This lever adjusts the rate of a clock's balance by changing the working length of its hairspring. The datum is the balance's axis.

- The spring's outer turn has a 7.3 mm radius and is 0.065 mm thick; 218 mm of it works. The lever carries two pins, 0.8 mm thick, that stand on either side of this turn with 0.1 to 0.2 mm of total play. Their riveted shanks are 0.98 mm.
- It must allow at least 5 minutes a day either way, and stop at both ends.
- It turns on a 4.1 mm bush on top of a fixed arm. Between arm and bush head are 2.12 mm, of which a friction washer takes 0.6 mm.
- The arm ends 4 mm from the axis on the pins' side. On the other side, a 3 mm stud rises from it at 9.5 mm radius.

Yearly quantity: 1,000.

Two things shape this lever: the spring on one side of the axis and the fixed stud on the other.

Toward the spring, a 5 mm wide tail reaches past the arm's end. The pin holes are at 6.8 and 7.8 mm radius, so the gap is 1.0 - 0.8 = 0.2 mm, and the spring has 0.135 mm of play in it. Side by side the 1 mm holes would run into each other, so I set them 16 degrees apart.

Toward the stud, a curved slot 3.2 mm wide lets the lever swing 25 degrees each way, and its ends are the stops. That moves the pins 3.2 mm along the spring: half of 3.2/218 is 0.7%, or 10 minutes a day.

The lever is laser-cut from 1.52 mm nickel silver, which fills the room under the washer and doesn't rust. Its pivot hole is 4.2 mm; the pin holes are drilled.

CAD program (CadQuery, mm):

```python
"""Regulator."""

from math import cos, radians, sin
import cadquery as cq


def polar(r, angle, about=(0, 0)):
    return about[0] + r * cos(radians(angle)), about[1] + r * sin(radians(angle))


PLATE_T = 1.52
CURB_HOLE = 1
HAIR_R = 7.3
STUD_R = 9.5
REGULATE = 25
STUD_HEAD = 3
BUSH_D = 4.1
CURB_PINS = [polar(HAIR_R - 0.5, -98), polar(HAIR_R + 0.5, -82)]


def swing(width):
    """A plate-thick curved slot along the stud's swing, with round ends."""
    inner, outer = STUD_R - width / 2, STUD_R + width / 2
    right, left = 90 - REGULATE, 90 + REGULATE
    return (
        cq.Workplane("XY")
        .moveTo(*polar(inner, right))
        .threePointArc((0, inner), polar(inner, left))
        .threePointArc(polar(width / 2, left + 90, polar(STUD_R, left)), polar(outer, left))
        .threePointArc((0, outer), polar(outer, right))
        .threePointArc(polar(width / 2, right - 90, polar(STUD_R, right)), polar(inner, right))
        .close()
        .extrude(PLATE_T)
    )


tail = cq.Workplane("XY").center(0, -HAIR_R / 2).slot2D(HAIR_R + 5, 5, 90).extrude(PLATE_T)
fan = (
    cq.Workplane("XY")
    .polyline([(0, 0), polar(STUD_R, 90 - REGULATE), polar(STUD_R, 90 + REGULATE)])
    .close()
    .extrude(PLATE_T)
)

regulator = (
    cq.Workplane("XY")
    .circle(3.6)
    .extrude(PLATE_T)
    .union(tail)
    .union(fan)
    .union(swing(STUD_HEAD + 3.4))
    .cut(swing(STUD_HEAD + 0.2))  # the hairspring's stud stops it
)
regulator = (
    regulator.faces(">Z")
    .workplane(origin=(0, 0, 0))
    .hole(BUSH_D + 0.1)
    .faces(">Z")
    .workplane(origin=(0, 0, 0))
    .pushPoints(CURB_PINS)
    .hole(CURB_HOLE)
)

result = regulator
```
